A ball joint on a car's suspension is open at the back after assembly, and this piece closes it for good. We use 100,000 a year.

Take the housing's step as datum. The step is a flat steel ring, 20.6 mm inside, at the bottom of a round pocket 22.2 mm across. The piece lies on it and is held from outside, over everything beyond 20.6 mm diameter.

Inside, a plastic bearing presses outward at six points on a 16.5 mm circle. Allow for 2 kN in all, for short times. The joint's steel ball swings to within 0.2 mm of the datum plane, so nothing may stand inward of it. The outer face meets water, salt and stones.

With only 0.2 mm to the ball, the inner face has to be flat, so a plain disc does the job. It is blanked in one stroke from S355 strip, tumbled to remove the burr and zinc plated against salt.

The diameter is 22 mm, which drops into the pocket with 0.2 mm of play and leaves a 0.7 mm edge to be held.

Thickness follows from bending between the 16.5 mm load circle and the 20.6 mm support. For these radii the plate factor is about 0.41, so the moment is 2,000 x 0.41 / 4π = 66 N mm per mm. At 1.2 mm that is 66 x 6 / 1.2² = 275 MPa, below the 355 MPa yield. Crushing the bearing's six points at closing takes more, about 2.6 kN, but the press tool backs the disc then. At 1.0 mm it would be about 395 MPa, and the disc would stay bulged and let the bearing loosen.

The part in CadQuery (millimetres):

```python
"""End cap."""

import cadquery as cq

CAP_D = 22
CAP_T = 1.2

result = cq.Workplane("XY").circle(CAP_D / 2).extrude(CAP_T)
```
